A cutter's bearing follows this part to shape the arched top of a door panel clamped beneath it.

The arch rises 44.5 mm at the centre and suits panels 254 to 279 mm wide. Guide the bearing for at least 60 mm past each side of the panel. Bearings are up to 50 mm across, and the cut reaches 41 mm behind the guided edge.

The datum is the middle of the sled's row of bolt holes. Pairs of 1/4 in bolts can stand 149.2, 161.9 or 174.6 mm either side of it, on spacers 19 mm across that must clear the panel. The sled's front edge is 19 mm in front of the row, and the cutter must not touch it. Fences begin 25.4 mm behind the row.

A cutter can snatch with 400 N. Humidity varies. 1,000 a year.

Start with the edge. A crown of 114.3 mm radius runs smoothly into hollow shoulders of 63.5 mm radius, which a 50 mm bearing follows easily. The curve spans 235 mm, so it finishes inside even a 254 mm panel.

Straight edges continue to a total length of 431.8 mm, or 76 mm past the widest panel on each side. They lie 74 mm in front of the bolts and so 55 mm in front of the sled; a 41 mm cut leaves 14 mm.

The bolts pass through 6.8 mm holes at 161.9 mm. The nearer pair at 149.2 mm would put the spacers against a 279 mm panel. The back edge, 25 mm behind the bolts, stops short of the fences.

Birch plywood 18 mm thick swells far less across the grain than solid wood, gives the bearing a deep edge, and is drilled and routed in one set-up. Other arches then need only a new cutting path.

The part in OpenSCAD (millimetres):

```openscad
// Template.

$fn = 96;

INCH = 25.4;
BOLT_HOLE = 6.8;
BASE_L = 23.75 * INCH;
ROW_PITCH = INCH / 2;
ROW_OUT = BASE_L / 2 - INCH;
ROW_COUNT = 16;
ROW_IN = ROW_OUT - (ROW_COUNT - 1) * ROW_PITCH;
TEMPLATE_L = 17 * INCH;
TEMPLATE_T = 18;
TEMPLATE_BACK = 25;
TEMPLATE_FRONT = 74;
ARCH_RISE = 1.75 * INCH;
CROWN_R = 4.5 * INCH;
SHOULDER_R = 2.5 * INCH;
TEMPLATE_BOLT_X = ROW_IN + 6 * ROW_PITCH;

ARC_STEPS = 48;
EPS = 0.01;

// Points from angle a0 towards a1, without the end point.
function arc(centre, r, a0, a1) = [
    for (i = [0 : ARC_STEPS - 1])
        let (a = a0 + (a1 - a0) * i / ARC_STEPS)
        centre + r * [cos(a), sin(a)]
];

module template_outline() {
    turn = acos(1 - ARCH_RISE / (CROWN_R + SHOULDER_R));
    crown_y = -TEMPLATE_FRONT - ARCH_RISE;
    shoulder_x = (CROWN_R + SHOULDER_R) * sin(turn);
    shoulder_y = -TEMPLATE_FRONT - SHOULDER_R;

    polygon(concat(
        [[-TEMPLATE_L / 2, TEMPLATE_BACK],
         [-TEMPLATE_L / 2, -TEMPLATE_FRONT]],
        arc([-shoulder_x, shoulder_y], SHOULDER_R, 90, 90 - turn),
        arc([0, crown_y + CROWN_R], CROWN_R, 270 - turn, 270 + turn),
        arc([shoulder_x, shoulder_y], SHOULDER_R, 90 + turn, 90),
        [[shoulder_x, -TEMPLATE_FRONT],
         [TEMPLATE_L / 2, -TEMPLATE_FRONT],
         [TEMPLATE_L / 2, TEMPLATE_BACK]]
    ));
}

module template() {
    difference() {
        linear_extrude(height = TEMPLATE_T)
            template_outline();
        for (x = [-TEMPLATE_BOLT_X, TEMPLATE_BOLT_X])
            translate([x, 0, -EPS])
                cylinder(d = BOLT_HOLE, h = TEMPLATE_T + 2 * EPS);
    }
}

template();
```
